When the switch opens, an arc follows the blades into a chute. This plate, one of five in a fan, must draw the arc in, split it and cool it. Measure from the plate's back edge, which stands 39 mm from the shaft axis; the plate points at the shaft.

- Side walls: 22 mm apart, 1.5 mm thick, with slots 2.5 × 1.1 mm centred 3 and 15.5 mm from the back edge. The plates also hold the two walls together.
- No more than 0.9 mm may stand outside each wall.
- The fan's pitch is 6°.
- The blade pair swings through the fan, 7.5 mm thick overall and centred. Its tips come to within 13 mm of the back edge.
- A bearing ring of 17 mm radius surrounds the shaft.

There are six chutes in each switch, which makes 1.5 million plates a year.

The plate must be magnetic to pull the arc in, so it is 1 mm DC01 steel, blanked and zinc plated.

It is 18 mm long, which puts its two horns 21 mm from the shaft, clear of the ring. At 6° pitch the gaps are still about 1.2 mm at the horns and 3 mm at the back. The notch between the horns is 16 mm wide at its mouth and leaves about 2 mm beside the blade tips.

The notch ends off centre, in a step 6.5 mm from the back edge. Turning every second plate over puts these ends left and right in turn, which lengthens the arc, and one die makes them all.

Four tabs 2.4 mm wide pass through the walls. Staking spreads them to 3.2 mm, wider than the 2.5 mm slots, and leaves 0.6 mm outside. That ties the chute together without other fasteners.

The part in CadQuery (millimetres):

```python
"""Splitter plate. The blades swing through its notch; its four tabs are staked over the cheeks."""

import cadquery as cq

CHUTE_W = 25
CHEEK_T = 1.5
CHUTE_IN = CHUTE_W - 2 * CHEEK_T
PLATE_T = 1
PLATE_L = 18
PLATE_R = 0.5
PLATE_NOTCH = [(8, PLATE_L), (3, 6.5), (1, 6.5), (1, 9), (-5, 9), (-8, PLATE_L)]
HORN_R = 1.4
TABS, TAB_W, TAB_PROUD, STAKE_W, STAKE_H = (3, 15.5), 2.4, 0.8, 3.2, 0.6
staked = True

half = CHUTE_IN / 2
plate = (
    cq.Workplane("XY")
    .polyline([(-half, PLATE_L), (-half, 0), (half, 0), (half, PLATE_L), *PLATE_NOTCH])
    .close()
    .extrude(PLATE_T / 2, both=True)
)
plate = (
    plate.edges("|Z")
    .edges(">Y")
    .filter(lambda e: abs(e.Center().x) < half - 0.1)
    .fillet(HORN_R)
)
plate = (
    plate.edges("|Z")
    .filter(lambda e: e.Center().y < PLATE_L / 2 + 0.1 or abs(e.Center().x) > half - 0.1)
    .fillet(PLATE_R)
)

tabs = (
    cq.Workplane("XY")
    .pushPoints([(x, tab) for tab in TABS for x in (-half, half)])
    .box(2 * (CHEEK_T if staked else CHEEK_T + TAB_PROUD), TAB_W, PLATE_T)
)
plate = plate.union(tabs)

if staked:
    stake_x = (CHUTE_W + STAKE_H) / 2
    stakes = (
        cq.Workplane("XY")
        .pushPoints([(x, tab) for tab in TABS for x in (-stake_x, stake_x)])
        .box(STAKE_H, STAKE_W, PLATE_T)
    )
    plate = plate.union(stakes)
else:  # rounded tabs find the cheek's slots
    plate = (
        plate.edges("|Z")
        .filter(lambda e: abs(e.Center().x) > CHUTE_W / 2)
        .fillet(PLATE_R)
    )

result = plate
```
